- A 25 mm square bar pushes a track's idler forward. This part keeps the bar straight and stops it from turning.
- The bar lies along the beam, its centre 15 mm above the beam's flat top.
- Lengths from the forward face of the plate that holds the adjusting nut: nut up to 11 mm; the bar's rear end at 40 mm; flat beam top up to 135 mm.
- The bar moves 22 mm back and 23 mm forward. The fork under it begins at 160 mm and moves with it.
- The thrust, up to 2,000 N, runs along the bar. The idler takes it 75 mm lower, on a pin 230 mm ahead of the bar's rear end, so that end presses up on this part with 2,000 × 75/230 = 650 N.
- Bar and guide are both powder-coated and work in mud.
- Quantity: 1,600 a year.

A sawn length of 30 mm square tube needs no machining, and laid on the beam it puts its centre at the required 15 mm by itself.

The wall is 1.5 mm, which leaves 27 mm inside: 1 mm on each side of the bar for the tube's weld seam, its corners and two coats of powder. A 2 mm wall would leave only 0.5 mm.

The length is 108 mm, placed from 17 to 125 mm. That clears the nut by 6 mm and the fork, at its rearmost, by 13 mm. With the bar fully forward, 62 mm of it is still inside, so 2 mm of total play lets it tilt less than 2 degrees. The 650 N press on the tube's top, which passes them to its two side walls. Over about 25 mm of length that is 650/(2 × 1.5 × 25) = 9 MPa. The top itself bends more: each edge of the bar presses on it with 325 N, at most 2 mm from a side wall or 2.75 mm from that wall's middle, which makes 325 × 2.75/(25 × 1.5²/6) = 95 MPa. S235 yields at 235 MPa, so it is ample.

The part in build123d (millimetres):

```python
"""Guide tube. It runs along z from its rear end at z = 0.

GUIDE_X gives its place along the beam, counted from 15 behind the forward face of the nut's plate.
"""

from build123d import *

TUBE, TUBE_WALL, TUBE_R = 30, 2, 3
GUIDE_X, GUIDE_WALL = (32, 140), 1.5  # 1 a side round the push bar, for the tube's seam and corners and the powder


def square_tube(plane=Plane.XY, wall=TUBE_WALL):
    with BuildSketch(plane) as section:
        RectangleRounded(TUBE, TUBE, TUBE_R)
        RectangleRounded(TUBE - 2 * wall, TUBE - 2 * wall, TUBE_R - wall, mode=Mode.SUBTRACT)
    return section.sketch


with BuildPart() as tube:
    extrude(square_tube(wall=GUIDE_WALL), amount=GUIDE_X[1] - GUIDE_X[0])

result = tube.part
```
